We need a carrier for half of a toothed track ring. It stands 56 mm off a scanner's end frame, so that a cable drum fits behind it. Two halves meet on a diameter, and they part when the scanner opens.

From the ring's centre, with angles from the middle of the half:
- frame standoffs: spigots of 10.96 mm, 5 long, radius 435, at 0°, ±30°, ±60°
- track ring, radius 270 to 295: M6 at radius 283, ±15°, ±45°, ±75°; 6 mm dowels at ±83° on the same radius
- drum cover: M6 at radius 362, ±15°, ±45°, ±75°

A sleeve on the moving bridge sweeps round inside, out to radius 267.5. The bridge's pinion pushes the teeth with up to 383 N along the ring, at radius 300, and the two tracks share its 17 kg. Seawater, twelve a year.

The push along the teeth has to travel from radius 300 out to five standoffs at 435. Straight spokes would bend under it, so each standoff has two arms that slant to neighbouring points at radius 362. The triangles carry the push mainly as tension and compression. Inside them the six short spokes to the track do bend, but lightly: if one took all 383 N on a lever of 62 mm, its 6 by 30 section would see 26 MPa, about a tenth of the alloy's yield. The drum cover's screws sit where the arms meet.

It is laser-cut from 6 mm 6061-T6. Arms are 24 wide, and the short spokes to the track screws 30. A continuous band from radius 270 to 302 backs the whole track; its bore clears the sweeping sleeve by 2.5 mm.

The standoff holes are reamed to 11, so the spigots centre the plate with 0.04 of play. One dowel has a round hole and the other a slot, 6.02 by 8, aimed at it: together they fix the ring half without fighting over the distance. A laser holds only about 0.1, so it cuts the standoff holes, the dowel's hole and the slot undersize, and a mill brings them to size in one clamping. Each half stops 0.5 short of the diameter, so the plates never meet before the tracks.

The model, in OpenSCAD:

```openscad
// Star plate.

$fn = 96;

CLEAR_6 = 6.6;
PLATE_T = 6;
SPLIT = 135;
SPLIT_GAP = 0.5;
JAW_MID = SPLIT - 90;
NODE_R = 435;
NODE_STEP = 30;
JAW_NODES = [for (k = [-2:2]) JAW_MID + NODE_STEP * k];
NODE_D = 11;
RING_BORE_R = 270;
RING_BOLT_R = 283;
RING_BOLTS = [-75, -45, -15, 15, 45, 75];
RING_DOWELS = [-83, 83];
RING_PIN_D = 6;
RING_SLOT = [8, 6.02];  // length and width of the slot for each half's second dowel
VALLEY_R = 362;
STAR_RING_R = 302;
STAR_BAR = 24;
RING_FN = 720;

function polar(r, angle) = [r * cos(angle), r * sin(angle)];

// A round-ended bar from a to b.
module bar(a, b, width) {
    hull()
        for (p = [a, b])
            translate(p) circle(d = width);
}

module holes(d, points) {
    for (p = points)
        translate(p) circle(d = d);
}

// A round hole locates a ring half, and a slot that points at that hole clocks it.
module dowel_seats(first, second) {
    holes(RING_PIN_D, [first]);
    run = (RING_SLOT[0] - RING_SLOT[1]) / 2;
    translate(second)
        rotate(atan2(second[1] - first[1], second[0] - first[0]))
            bar([-run, 0], [run, 0], RING_SLOT[1]);
}

module split_off(gap) {
    translate([gap - 1000, -500]) square(1000);
}

tips = [for (a = JAW_NODES) a - JAW_MID];

linear_extrude(PLATE_T)
    difference() {
        union() {
            circle(STAR_RING_R, $fn = RING_FN);
            for (a = RING_BOLTS)
                bar(polar(RING_BOLT_R, a), polar(VALLEY_R, a), STAR_BAR + 6);
            for (a = tips, s = [-1, 1])
                bar(polar(NODE_R, a), polar(VALLEY_R, a + s * NODE_STEP / 2), STAR_BAR);
        }
        circle(RING_BORE_R, $fn = RING_FN);
        split_off(SPLIT_GAP);
        holes(NODE_D, [for (a = tips) polar(NODE_R, a)]);
        dowel_seats(polar(RING_BOLT_R, RING_DOWELS[0]), polar(RING_BOLT_R, RING_DOWELS[1]));
        holes(CLEAR_6, [for (a = RING_BOLTS, r = [RING_BOLT_R, VALLEY_R]) polar(r, a)]);
    }
```
